The block holds the upper end of a ball screw in a robot's vertical slide and takes all its thrust: 600 N, up or down.

- Datum: underside of the motor plate z = 0; housing back y = 0, forward positive; middle x = 0.
- Screw axis: x = 19, y = 24.
- Bearings: two of 10 × 26 × 8, on a shim 19 × 26 × 0.5. The motor plate clamps their outer rings from above.
- Motor plate: M4 screws at (−32, 27), (0, 30) and (32.5, 36.5).
- Housing: back wall inside at y = 6, lips at x = ±41.5. M4 screws through the back at x = −7 and 35, z = −10.
- Rail rib: x = −33 to −15, up to y = 16. The rail ends at z = −21.
- Front cover: inner face y = 59.5, M3 screws at x = ±11, z = −10.
- Buffer below: M4 stud at x = 19, y = 47, base at z = −20. The screw can drive the slide up against it with 600 N.
- One per machine, 300 a year.

End play in the screw would go straight into the tool's height, so the bearing seat leads the design. It is bored from above, 26 mm wide and 16.5 deep: two bearings and the shim. A shim picked at assembly lets the rings stand just proud, and the motor plate clamps them.

The block is milled from 6061-T6, 20 thick. That leaves a floor of 3.5 under the bearings with a 22 mm hole for the screw. Downward thrust rests on a ring of 151 mm², 4 MPa. Upward thrust goes into the plate.

The worst case is the slide driven against the buffer: 600 N up on the buffer and 600 N down on the screw, 23 apart, make 13.8 N m. The two M4 screws sit 10 below the upper edge and carry about 0.7 kN each.

The outline fills the housing's front, so the cover screws on directly. A recess clears the rail rib by 1 mm at each side. Seat and threads are masked for anodising.

CAD program (OpenSCAD, mm):

```openscad
// Z top block. Holds the screw's two fixed bearings, and is cut away round the rail's rib.
//
// Drawn from the foot of the housing's back: the motor plate's underside is at z = 304, and forward is -y.

$fn = 96;
eps = 0.01;

PITCH = [[3, 0.5], [4, 0.7], [5, 0.8], [6, 1], [8, 1.25]];
LEAD_IN = 0.5;
RAIL_15 = [15, 15, 60, 4, 9.7];  // HGR15
BLOCK_15 = [34, 28, 4.3, 61.4, 39.4, 26, 5];  // HGH15CA
Z_CROWN_HALF_W = 20;
Z_CROWN_Y = -62;
Z_COVER_T = 2.5;
Z_BACK_T = 6;
Z_BLOCK_HALF_W = 41;
Z_BLOCK_T = 20;
Z_RAIL_X = -22.5;
Z_RAIL_Y = -14;
SCREW_X = 19;
SCREW_Y = -24;
FIXED_BEARING_D = 26;
FIXED_BEARING_W = 8;
BEARING_SHIM_T = 0.5;  // the shim is picked at assembly, so that the motor plate clamps the outer rings
Z_PLATE_Z = 304;
Z_TOP_BLOCK = Z_PLATE_Z - Z_BLOCK_T;
Z_CARRIAGE_Y = Z_RAIL_Y - BLOCK_15[1];
Z_CARRIAGE_T = 10;
Z_TOP_MID = Z_TOP_BLOCK + Z_BLOCK_T / 2;
Z_END_SEATS = [for (x = [-7, 35]) [x, -Z_BACK_T, Z_TOP_MID]];
Z_COVER_SEATS = [for (side = [-1, 1]) [side * 11, Z_CROWN_Y + Z_COVER_T, Z_TOP_MID]];
Z_BUFFER_SEAT = [SCREW_X, Z_CARRIAGE_Y - Z_CARRIAGE_T / 2, Z_TOP_BLOCK];
Z_PLATE_SEATS = [for (p = [[-32, -27], [0, -30], [32.5, -36.5]]) [p[0], p[1], Z_PLATE_Z]];

edge = Z_RAIL_X - RAIL_15[0] / 2;
key = Z_RAIL_Y - 4.5;
key_r = 4;

// A thread below z = 0, ending in its core hole.
module tapped(d, depth) {
    pitch = lookup(d, PITCH);
    core = (d - pitch) / 2;
    bottom = -depth - 2 * pitch;
    rotate_extrude()
        polygon([
            [0, eps], [d / 2, eps], [d / 2, -depth], [core, -depth],
            [core, bottom], [0, bottom - core * tan(20)]
        ]);
}

// A fitting bore below z = 0, with a lead-in.
module bored(d, depth, lead = LEAD_IN) {
    rotate_extrude()
        polygon([
            [0, eps], [d / 2 + lead, eps], [d / 2 + lead, 0],
            [d / 2, -lead], [d / 2, -depth], [0, -depth]
        ]);
}

// Fills the housing's front and right, and leads round the rail.
module z_block_outline() {
    w = Z_BLOCK_HALF_W;
    nose = Z_CROWN_Y + Z_COVER_T;
    difference() {
        polygon([
            [-w, -52], [1 - Z_CROWN_HALF_W, nose], [Z_CROWN_HALF_W - 1, nose],
            [w, -52], [w, -Z_BACK_T], [-w, -Z_BACK_T]
        ]);
        offset(r = key_r) offset(delta = -key_r)
            translate([edge - 4, key])
                square([20, -Z_BACK_T - key + 2 * key_r]);
    }
}

difference() {
    translate([0, 0, Z_TOP_BLOCK])
        linear_extrude(Z_BLOCK_T)
            z_block_outline();

    translate([SCREW_X, SCREW_Y, Z_PLATE_Z])
        bored(FIXED_BEARING_D, 2 * FIXED_BEARING_W + BEARING_SHIM_T);  // two 7000 back to back, on their shim
    translate([SCREW_X, SCREW_Y, Z_TOP_BLOCK - eps])
        cylinder(d = 22, h = Z_BLOCK_T + 2 * eps);

    for (p = Z_END_SEATS)
        translate(p) rotate([-90, 0, 0]) tapped(4, 7.5);
    for (p = Z_COVER_SEATS)
        translate(p) rotate([90, 0, 0]) tapped(3, 7);
    translate(Z_BUFFER_SEAT) rotate([180, 0, 0]) tapped(4, 9);
    for (p = Z_PLATE_SEATS)
        translate(p) tapped(4, 8);
}
```
